The forearm of a robot ends in a fork, with a moulded cover over each side. Near the tool there is spray, and the joint between cover and casting has to reach IP54.

Origin on the wrist axis, x along the forearm, mm:

- The casting's rim is flat and 8 wide. Its outer edge is a half circle of radius 44 about the origin, running on straight to x 220; its inner edge lies 8 inside. The outer edge is broken by 0.4.
- The cover's edge is flush with the casting's outer edge and about 2 wide; round each screw it widens inward to a solid boss.
- M3 screws pass at (−40, 0), (81, ±40) and (215.5, ±39.5).
- A steel ring, 6 outside and 1 thick, sits round each screw and sets the gap.
- The covers are opened for service and closed again.

Two per arm: 600 a year.

Steel rings fix the gap at 1 mm, so the foam's thickness alone decides the pressure. Closed-cell foam of 1.5 mm is squeezed by a third, however hard the screws are tightened, and the soft foam bows the plastic cover little between them.

The outline follows the rim over its full 8 mm. The screw holes are 6 mm, to let the rings through. That leaves as little as 1 mm of foam beside a ring, the thinnest place of the seal and the one to watch in the spray test. On the ring's outer side the casting's broken edge leaves only 0.6 mm of this fully squeezed. Between the screws the cover's edge presses just the outer 2 mm of the foam, 1.6 mm of it fully; the rest only lies on the rim.

It is laser cut from sheet in one closed loop, without a joint that could leak. The shape is symmetrical about the forearm's line, so the same piece serves both sides of the fork.

The part in CadQuery (millimetres):

```python
"""Fork gasket."""

import cadquery as cq

FOAM = 1.5
GASKET_RING = (3.05, 6)
FORK_R = 44
FORK_REAR = 220
FORK_WALL = 8
FORK_SCREWS = [(-40, 0), (81, 40), (81, -40), (215.5, 39.5), (215.5, -39.5)]


def fork_outline(thick, inset=0, r=3):
    """The fork seen along the wrist axis."""
    half, rear = FORK_R - inset, FORK_REAR - inset
    return (
        cq.Workplane("XY")
        .moveTo(0, -half)
        .lineTo(rear, -half)
        .lineTo(rear, half)
        .lineTo(0, half)
        .threePointArc((-half, 0), (0, -half))
        .close()
        .extrude(thick)
        .edges("|Z and >X")
        .fillet(r)
    )


def make_fork_gasket():
    holes = cq.Workplane("XY").pushPoints(FORK_SCREWS).circle(GASKET_RING[1] / 2).extrude(FOAM)
    return fork_outline(FOAM).cut(fork_outline(FOAM, FORK_WALL, 8)).cut(holes)


result = make_fork_gasket()
```
